A welding gun must stand off from a robot's tool flange to leave room for its conduit. This part joins the two. The origin is the tool flange's face on its axis; y is up.

- Tool flange, ISO 9409-1-125-6-M10: pilot 80 H7, 8 deep; six M10 threads on a 125 mm circle; a 10 mm dowel at (0, 62.5) that stands 8 mm proud.
- Gun: a flat back plate, 85 mm in front, with M10 screws at (±83, ±28) and 10 mm dowels at (±83, 0).
- The conduit needs a waist of at most 160 mm across between the two ends.
- Torque about the axis 1,200 N m peak; bending up to 2,400 N m.
- The gun must come back to the same place after a change.
- Light, as it counts against the payload.
- 1,000 off per year.

Two flanges and a hollow waist can be turned from 6061-T6 round bar, then drilled, slotted and painted. Both end faces, the spigot, the holes and the slots are masked and stay bare, as paint would spoil their fit and grip.

A 79.96 mm spigot, 5 long, centres it in the pilot. Six M10 × 80 screws run the whole length through the 27 mm wall between the 96 mm bore and the 150 mm waist. Their heads are sunk 18 mm, so the back plate lies flat. At 27 kN each and a friction of 0.15 they hold 6 × 27 × 0.15 × 62.5 = 1,520 N m, more than the peak. Bending adds at most 2 × 2,400 / (6 × 0.0625) = 12.8 kN to one screw.

The front flange is 200 mm across and 18 thick, tapped for the gun's four screws.

The spigot already centres, so the flange's dowel stands in a radial slot and sets only the angle. Of the gun's two dowels, one has a round hole and the other a slot that points at it.

CAD program (CadQuery, mm):

```python
"""Spool."""

import cadquery as cq

CLEARANCE = 11
COUNTERBORE = 18
SLIP = 0.04
LEAD_IN = 0.5
DOWEL_FLOAT = 1  # each way, along a dowel's slot; of two dowels, one stands in a slot

TOOL_PILOT = 80
TOOL_DOWEL, TOOL_DOWEL_SPOT = 10, (0, 62.5)
SPOOL_LENGTH, SPOOL_FLANGE = 85, 18
SPOOL = [
    (24, -5),
    (TOOL_PILOT / 2 - SLIP / 2, -5),
    (TOOL_PILOT / 2 - SLIP / 2, 0),
    (100, 0),
    (100, 10),
    (75, 10),
    (75, SPOOL_LENGTH - SPOOL_FLANGE),
    (100, SPOOL_LENGTH - SPOOL_FLANGE),
    (100, SPOOL_LENGTH),
    (48, SPOOL_LENGTH),
    (48, 14),
    (24, 14),
]
BACK_PLATE_BOLT = 10
BACK_PLATE_DOWEL = 10  # they go into a hole and a slot in the spool

spool = (
    cq.Workplane("XZ")
    .polyline(SPOOL)
    .close()
    .revolve(360, (0, 0), (0, 1))
)
spool = spool.edges(cq.selectors.RadiusNthSelector(-1)).fillet(2)
spool = spool.faces("<Z").edges(cq.selectors.RadiusNthSelector(-1)).chamfer(LEAD_IN)

# screws to the tool flange, heads sunk
spool = (
    spool.faces(">Z")
    .workplane(origin=(0, 0, SPOOL_LENGTH))
    .polarArray(125 / 2, 0, 360, 6)
    .cboreHole(CLEARANCE, COUNTERBORE, 18)
)

# back plate: four threads, a round dowel hole and a slot that points at it
spool = (
    spool.faces(">Z")
    .workplane(origin=(0, 0, SPOOL_LENGTH))
    .rarray(2 * 83, 2 * 28, 2, 2)
    .hole(BACK_PLATE_BOLT, SPOOL_FLANGE)
)
spool = (
    spool.faces(">Z")
    .workplane(origin=(0, 0, SPOOL_LENGTH))
    .pushPoints([(-83, 0)])
    .hole(BACK_PLATE_DOWEL, SPOOL_FLANGE)
)
spool = (
    spool.faces(">Z")
    .workplane(origin=(0, 0, SPOOL_LENGTH))
    .center(83, 0)
    .slot2D(BACK_PLATE_DOWEL + 2 * DOWEL_FLOAT, BACK_PLATE_DOWEL)
    .cutBlind(-SPOOL_FLANGE)
)

# the spool's spigot centres it on the tool flange
tool_dowel_slot = (
    cq.Workplane("XY")
    .center(*TOOL_DOWEL_SPOT)
    .slot2D(TOOL_DOWEL + 2 * DOWEL_FLOAT, TOOL_DOWEL, 90)
    .extrude(11)
)

result = spool.cut(tool_dowel_slot)
```
